- Carries the slewing bearing and two worms of a crane's slewing drive, takes their forces to the chassis and holds the grease. 600 a year, outdoors.
- Datum: chassis face (z = 0) and slewing axis.
- Chassis: M16 bolts on a 295 mm circle at 15° pitch, none at 180°. They pass through into the bearing's inner ring, which has a 324 mm pilot, sits at z = 20 and also has four M8 screws on 295 mm. Central passage 265 mm.
- Gear ring: turns; underside at z = 23 out to 360 mm diameter, rising at 45° to teeth at z = 36 to 66, 434 mm across.
- Worms: 69 mm across, axes at z = 51, 241 mm either side. Bearings of 82.55 mm lie 107 to 130 mm from mid-length; caps seat at 150 mm, each with four M12 screws at 94 x 42 mm. Thrust 193 kN each, either way.
- Outer seal: 480 mm, z = 91 to 102.5. Its lips run on the top plate, 436 mm across, which turns with the gear ring from z = 83 up.
- Grease: M10x1 nipples at mid-length and 120 mm each way; one M10x1 relief valve.
- Nameplate: 40 x 26 mm, on one tube's end, held by two 2 mm grooved pins 32 mm apart.

The worms push 193 kN each along axes 482 mm apart, and each worm's two bearing seats must stay in line. So pan and worm tubes are one piece: ductile iron GJS-600, sand cast with cores, with 1.2° of draft outside, save for the straight band under the rim (z = 51 to 80), which cores must form.

The pan clears the gear ring by about 3 mm all round. Its floor is 24 to 26 mm thick under the teeth, to keep the rim round under the worms' thrust. A register 3 mm deep centres the inner ring.

The tubes are bored 72 mm, so that a 69 mm worm slides in from the end. The 82.55 mm seats leave only 6.4 mm of wall at the tube's waist, and the ends widen into lobes to hold the M12 threads.

A nipple at 120 mm would open onto the bearing's cup. A slot 6 mm wide and 4 mm deep leads its grease past the cup to the inner end of the seat.

The rim is turned out for the seal, which leaves about 4 mm of wall: a thin edge to protect in handling.

The part in FreeCAD (millimetres):

```python
"""Housing."""

import math

import FreeCAD as App
import Part
from FreeCAD import Vector

BACK_Z = 3
CORNER_Z = 12
SEAT_Z = 20
LAND_Z = 23
FLOOR_Z = 33
WORM_Z = 51
FLANGE_Z = 80
SHELF_Z = 91
RIM_Z = 103.5
CENTRES = 241
FOOT_R = 180
BORE_R = 132.5
EDGE = 1
PLUG_ANGLE = 180
PILOT_R = 162
FIT = 0.05
BOLT_CLEAR = 17.5
BASE_PCR = 147.5
BASE_HOLES = 24
BASE_ANGLES = [a for a in range(0, 360, 360 // BASE_HOLES) if a != PLUG_ANGLE]
RING_SCREW_D = 8
INNER_SCREWS = 4
INNER_SCREW_START = 22.5
RIM_R, SEAL_R, PAN_R, DRAFT = 244.5, 240, 231.5, 1.2
BASE_R, BACK_R, LAND_R, CAVITY_R, PAN_CORNER, FILLET = 165, 195, 167, 220, 10, 4  # a thick floor keeps the rim round under the worms' thrust
WORM_BORE, GREASE_SLOT = 72, (6, 4)  # the slot leads a nipple's grease past the bearing's cup
TUBE_X, TUBE_R, CAP_R, LOBE_R, FLANK_ANGLE = 150, 47.7, 47.5, 63, 22
SHOULDER, SHOULDER_BLEND = [(47, 80), (47, 90), (66, 102)], 10  # the blend and the cone in which each lobed end rises from its tube
CAP_RELIEF, RELIEF_CORNER = 1, 8  # round each cap, under the rim
CUP_D = 82.55
BEARING_T = 29.37
CAP_T = 27
CAP_SCREW_GRID = (94, 42)
CAP_SCREW_D = 12
CAP_TAP, CAP_DRILLED = 23.5, 27
SPIGOT_L = 20
CUP_X = TUBE_X - SPIGOT_L
SHOULDER_X, SEAT_DEPTH = CUP_X - BEARING_T, 50
NIPPLE_D = 10
NIPPLE_TAP = 7.5
SPOT_D = 14
SPOT_DEPTH = 0.6
TUBE_NIPPLES = [(-120, LOBE_R), (0, TUBE_R), (120, LOBE_R)]  # along the tube, and from its axis
LABEL_X = -125
LABEL_DOWN = 21
LABEL_PINS = 32
DRIVE_PIN_D = 2
DRIVE_PIN_L = 5
CORE_DRILL = {5: 4.2, 8: 6.8, 10: 8.5, 12: 10.2, 16: 14}


def tan(degrees):
    return math.tan(math.radians(degrees))


def polar(r, angle):
    return r * math.cos(math.radians(angle)), r * math.sin(math.radians(angle))


def pos(x=0, y=0, z=0):
    return App.Placement(Vector(x, y, z), App.Rotation())


def turn_x(angle):
    return App.Placement(Vector(), App.Rotation(Vector(1, 0, 0), angle))


def plane(origin, x_dir, z_dir):
    return App.Placement(origin, App.Rotation(x_dir, z_dir.cross(x_dir), z_dir, "ZXY"))


def placed(shape, places):
    """A copy of the shape at each place."""
    return [shape.transformed(place.toMatrix()) for place in places]


SIDES = (-1, 1)
TUBES = [plane(Vector(0, side * CENTRES, WORM_Z), Vector(0, side, 0), Vector(1, 0, 0)) for side in SIDES]
MOTOR_ENDS = [tube * pos(z=TUBE_X) for tube in TUBES]
FAR_ENDS = [tube * turn_x(180) * pos(z=TUBE_X) for tube in TUBES]
TUBE_NIPPLE_SEATS = [plane(Vector(x, side * (CENTRES + r - SPOT_DEPTH), WORM_Z), Vector(1, 0, 0), Vector(0, side, 0)) for side in SIDES for x, r in TUBE_NIPPLES]
VALVE_SEAT = plane(Vector(SPOT_DEPTH - PAN_R, 0, WORM_Z), Vector(0, 0, 1), Vector(-1, 0, 0))  # old grease leaves the gear case here
LABEL = pos(LABEL_X, -CENTRES, WORM_Z) * turn_x(FLANK_ANGLE) * pos(0, -LABEL_DOWN, CAP_R)
LABEL_PIN_SEATS = [LABEL * pos(x=side * LABEL_PINS / 2) for side in SIDES]


def outline(corners, right=Vector(1, 0, 0), up=Vector(0, 1, 0)):
    """The face within corners of (x, y) or, where one is rounded, (x, y, radius)."""
    points = [right * corner[0] + up * corner[1] for corner in corners]
    stops = []
    for i, corner in enumerate(corners):
        point = points[i]
        if len(corner) == 2:
            stops.append([point])
            continue
        radius = corner[2]
        back = (points[i - 1] - point).normalize()
        ahead = (points[(i + 1) % len(points)] - point).normalize()
        half = back.getAngle(ahead) / 2
        inward = (back + ahead).normalize()
        reach = radius / math.tan(half)
        stops.append([point + back * reach, point + inward * (radius / math.sin(half) - radius), point + ahead * reach])
    edges = []
    for i, stop in enumerate(stops):
        edges.append(Part.LineSegment(stops[i - 1][-1], stop[0]).toShape())
        if len(stop) == 3:
            edges.append(Part.Arc(*stop).toShape())
    return Part.Face(Part.Wire(edges))


def turned(section, angle=360):
    """The ring or shaft that a section of (r, z) corners sweeps about z, from -y on."""
    return outline(section, Vector(0, -1, 0), Vector(0, 0, 1)).revolve(Vector(), Vector(0, 0, 1), angle)


def drilled(*steps):
    """A stepped hole down from z = 0; each step is a diameter and a depth."""
    hole, *deeper = [Part.makeCylinder(d / 2, depth, Vector(0, 0, -depth)) for d, depth in steps]
    return hole.multiFuse(deeper).removeSplitter() if deeper else hole


def cap_outline(waist, side=1):
    """A tube's round outline with one lobe of its ends and their caps, along x."""
    flank = 90 - FLANK_ANGLE
    corner = flank - math.degrees(math.acos(waist / LOBE_R))
    tip, upper, lower = [Vector(*polar(side * LOBE_R, angle)) for angle in (0, corner, -corner)]
    back, top, bottom = [Vector(*polar(side * waist, angle)) for angle in (180, flank, -flank)]
    edges = [Part.Arc(lower, tip, upper), Part.LineSegment(upper, top), Part.Arc(top, back, bottom), Part.LineSegment(bottom, lower)]
    return Part.Face(Part.Wire([edge.toShape() for edge in edges]))


def housing_body():
    """The outside of the casting: the pan with its rim, and both tubes."""
    # the outer half of a lobed end
    shoulder = turned([(0, SHOULDER[0][1]), SHOULDER[0], (*SHOULDER[1], SHOULDER_BLEND), SHOULDER[2], (SHOULDER[-1][0], TUBE_X), (0, TUBE_X)], 180)
    lobe = cap_outline(CAP_R).extrude(Vector(0, 0, TUBE_X)).common(shoulder)
    flanks = [f for f in lobe.Faces if f.CenterOfMass.z > SHOULDER[-1][1] and f.CenterOfMass.x > 1]
    lobe = lobe.makeFillet(FILLET, [e for f in flanks for e in f.Edges if e.CenterOfMass.z < SHOULDER[-1][1]])

    # the tube is lobed all along towards the pan
    tube = cap_outline(TUBE_R, -1).translated(Vector(0, 0, -TUBE_X)).extrude(Vector(0, 0, 2 * TUBE_X))
    tube = tube.fuse([lobe, lobe.mirror(Vector(), Vector(0, 0, 1))]).removeSplitter()

    pan = turned([(0, 0), (BASE_R - BACK_Z * tan(30), 0), (BASE_R, BACK_Z, FILLET), (BACK_R, BACK_Z), (PAN_R - (WORM_Z - CORNER_Z) * tan(DRAFT), CORNER_Z, PAN_CORNER),
                  (PAN_R, WORM_Z), (PAN_R, SHELF_Z), (0, SHELF_Z)])
    rim = Part.makeCone(RIM_R, RIM_R - (RIM_Z - FLANGE_Z) * tan(DRAFT), RIM_Z - FLANGE_Z, Vector(0, 0, FLANGE_Z))
    body = pan.fuse(rim)
    under_rim = [e for e in body.Edges if abs(e.CenterOfMass.z - FLANGE_Z) < 0.01 and type(e.Curve) is Part.Circle and abs(e.Curve.Radius - PAN_R) < 0.01]
    body = body.makeFillet(FILLET - 1, under_rim)

    body = body.fuse(placed(tube, TUBES)).removeSplitter()
    over_tubes = [e for e in body.Edges if FLANGE_Z + FILLET < e.CenterOfMass.z < RIM_Z and abs(e.CenterOfMass.y) < RIM_R
                  and type(e.Curve) in (Part.Ellipse, Part.BSplineCurve)]
    return body.makeFillet(FILLET, over_tubes)


def gear_cavity():
    """The pan's room with the central opening."""
    ramp = FOOT_R + 2
    return turned([(0, 0), (BORE_R, 0), (BORE_R, LAND_Z), (LAND_R, LAND_Z), (LAND_R + LAND_Z - SEAT_Z, SEAT_Z), (ramp, SEAT_Z, FILLET),
                   (ramp + FLOOR_Z - SEAT_Z, FLOOR_Z, FILLET), (CAVITY_R, FLOOR_Z, FILLET), (CAVITY_R + (RIM_Z - FLOOR_Z) * tan(1.5), RIM_Z), (0, RIM_Z)])


SEAL_SEAT = [(CAVITY_R, SHELF_Z), (SEAL_R, SHELF_Z), (SEAL_R, RIM_Z - EDGE), (SEAL_R + EDGE, RIM_Z), (CAVITY_R, RIM_Z)]
RIM_EDGE = [(RIM_R - 1.5 * EDGE, RIM_Z), (RIM_R + EDGE, RIM_Z - 2.5 * EDGE), (RIM_R + EDGE, RIM_Z)]
RING_SEAT = [(0, SEAT_Z), (PILOT_R + FIT, SEAT_Z), (PILOT_R + FIT, LAND_Z - EDGE / 2), (PILOT_R + EDGE / 2, LAND_Z), (0, LAND_Z)]
RELIEF = [(x, side * ((TUBE_R + CAP_RELIEF) / math.cos(math.radians(FLANK_ANGLE)) + x * tan(FLANK_ANGLE))) for x, side in ((-LOBE_R - 0.5, -1), (0, -1), (0, 1), (-LOBE_R - 0.5, 1))]


def grease_slot():
    """From a tube's outer nipple to the inner end of the bearing's seat."""
    width, depth = GREASE_SLOT
    r = width / 2
    start, end = SHOULDER_X + r, TUBE_NIPPLES[-1][0]
    a, b, c, d = Vector(0, -r, start), Vector(0, -r, end), Vector(0, r, end), Vector(0, r, start)
    edges = [Part.LineSegment(a, b), Part.Arc(b, Vector(0, 0, end + r), c), Part.LineSegment(c, d), Part.Arc(d, Vector(0, 0, start - r), a)]
    slot = Part.Face(Part.Wire([edge.toShape() for edge in edges])).extrude(Vector(CUP_D / 2 + depth, 0, 0))
    return Part.makeCompound([slot, slot.mirror(Vector(), Vector(0, 0, 1))])


housing = housing_body()
housing = housing.cut(gear_cavity())
housing = housing.cut([turned(SEAL_SEAT), turned(RIM_EDGE), turned(RING_SEAT)])

housing = housing.cut(placed(Part.makeCylinder(WORM_BORE / 2, 2 * TUBE_X, Vector(0, 0, -TUBE_X)), TUBES))
housing = housing.cut(placed(grease_slot(), TUBES))

ends = MOTOR_ENDS + FAR_ENDS
housing = housing.cut(placed(drilled((CUP_D, SEAT_DEPTH)), ends))
housing = housing.cut(placed(Part.makeCone(CUP_D / 2, CUP_D / 2 + EDGE, EDGE, Vector(0, 0, -EDGE)), ends))  # lead-in for the O-ring

relief = outline([(*RELIEF[0], RELIEF_CORNER), RELIEF[1], RELIEF[2], (*RELIEF[3], RELIEF_CORNER)])
housing = housing.cut(placed(relief.extrude(Vector(0, 0, CAP_T)), ends))

cap_screws = [end * pos(i * CAP_SCREW_GRID[0] / 2, j * CAP_SCREW_GRID[1] / 2) for end in ends for i in SIDES for j in SIDES]
housing = housing.cut(placed(drilled((CAP_SCREW_D, CAP_TAP), (CORE_DRILL[CAP_SCREW_D], CAP_DRILLED)), cap_screws))

base_bolts = [pos(*polar(BASE_PCR, angle), SEAT_Z) for angle in BASE_ANGLES]
housing = housing.cut(placed(drilled((BOLT_CLEAR, SEAT_Z)), base_bolts))
inner_screws = [pos(*polar(BASE_PCR, INNER_SCREW_START + i * 360 / INNER_SCREWS), SEAT_Z) for i in range(INNER_SCREWS)]
housing = housing.cut(placed(drilled((RING_SCREW_D, SEAT_Z)), inner_screws))

nipples = TUBE_NIPPLE_SEATS + [VALVE_SEAT]
housing = housing.cut(placed(Part.makeCylinder(SPOT_D / 2, 2 * SPOT_DEPTH), nipples))
housing = housing.cut(placed(drilled((NIPPLE_D, NIPPLE_TAP), (NIPPLE_D - 1, LOBE_R - CUP_D / 2)), nipples))

housing = housing.cut(placed(drilled((DRIVE_PIN_D, DRIVE_PIN_L + 1)), LABEL_PIN_SEATS))

result = housing.removeSplitter()
Part.show(result)
```
